Ten a year: an electric actuator, at most 0.1 mm thick, that is also the hinge for one side's wings on a display dragonfly. It must raise them at least 40° above level and let them sink when the current stops.

Measure x outward from the centre of the support. Two contacts face up, each covering x = 1.5 to 5.5, at y = 2.1 to 8.1 and y = -2.1 to -8.1. They are the two poles. The support ends at x = 5.5; beyond it everything is free, and no wire may go out there.

Two wings start at x = 14.5 and are glued on from below. One root runs from y = 4 forward, the other from y = 3.5 back to -10. Together they weigh 0.11 g, centred at x = 41. Two of these actuators run in series from 1.5 V at about 1 A, in pulses of 1.4 s. Our laboratory can deposit metals, ceramics and polymers on sheet.

Both poles sit on the support, so the current must go out and return: a U. The sheet is 8 µm of Ti48Ni29Cu23 on 25 µm of polyimide, metal side down on the contacts. Hot, it curls upward; cold, the alloy softens.

The legs match the contacts at 6 mm wide, with a 4.2 mm slot. Two legs give 0.40 N/mm × 12 mm × 0.0165 mm = 0.079 N mm, rated at 0.060 because they also curl sideways. A free length of 8.5 mm at a radius of 10.5 mm lifts 46°. That takes 0.028 N mm to bend the legs and 0.024 for the wings. The margin is small, and the angle must be proved with coated sheet.

The outer bar is 7 mm long, which gives the wings 6.5 mm of glue length. Tab ends and slot corners have 0.5 mm radii. The path comes to about 0.7 ohm, so two in series suit 1.5 V. The U is cut flat on a carrier.

The model, in FreeCAD:

```python
"""Film hinge. x = 0 is the end of the tabs, 1.5 mm outward from the centre of the support; z = 0 is the metal side, which faces down."""

import FreeCAD as App
import Part
from FreeCAD import Vector

STICK_W = 11
BACKING_T, ALLOY_T = 0.025, 0.008
HINGE_T = BACKING_T + ALLOY_T
HINGE_LEG, HINGE_SLOT, HINGE_SLOT_R = 6, 4.2, 0.5
HINGE_W = 2 * HINGE_LEG + HINGE_SLOT
HINGE_FREE, HINGE_BAR = 8.5, 7
TAB_GAP = 3  # across the centre of the support, from this hinge's tabs to those of the hinge for the other side's wings
TAB_L = (STICK_W - TAB_GAP) / 2
HINGE_L = TAB_L + HINGE_FREE + HINGE_BAR

# corners of the outline, each with its radius
corners = [
    (Vector(0, -HINGE_W / 2, 0), HINGE_SLOT_R),
    (Vector(HINGE_L, -HINGE_W / 2, 0), 0),
    (Vector(HINGE_L, HINGE_W / 2, 0), 0),
    (Vector(0, HINGE_W / 2, 0), HINGE_SLOT_R),
    (Vector(0, HINGE_SLOT / 2, 0), HINGE_SLOT_R),
    (Vector(TAB_L + HINGE_FREE, HINGE_SLOT / 2, 0), HINGE_SLOT_R),
    (Vector(TAB_L + HINGE_FREE, -HINGE_SLOT / 2, 0), HINGE_SLOT_R),
    (Vector(0, -HINGE_SLOT / 2, 0), HINGE_SLOT_R),
]

# start, middle and end of the arc at each corner
arcs = []
for i, (p, r) in enumerate(corners):
    before = corners[i - 1][0]
    after = corners[(i + 1) % len(corners)][0]
    start = p + (before - p).normalize() * r
    end = p + (after - p).normalize() * r
    middle = p
    if r > 0:
        centre = start + end - p
        middle = centre + (p - centre).normalize() * r
    arcs.append((start, middle, end, r))

edges = []
for i, (start, middle, end, r) in enumerate(arcs):
    edges.append(Part.LineSegment(arcs[i - 1][2], start).toShape())
    if r > 0:
        edges.append(Part.Arc(start, middle, end).toShape())

outline = Part.Face(Part.Wire(edges))
hinge = outline.extrude(Vector(0, 0, HINGE_T))

result = hinge
Part.show(result)
```
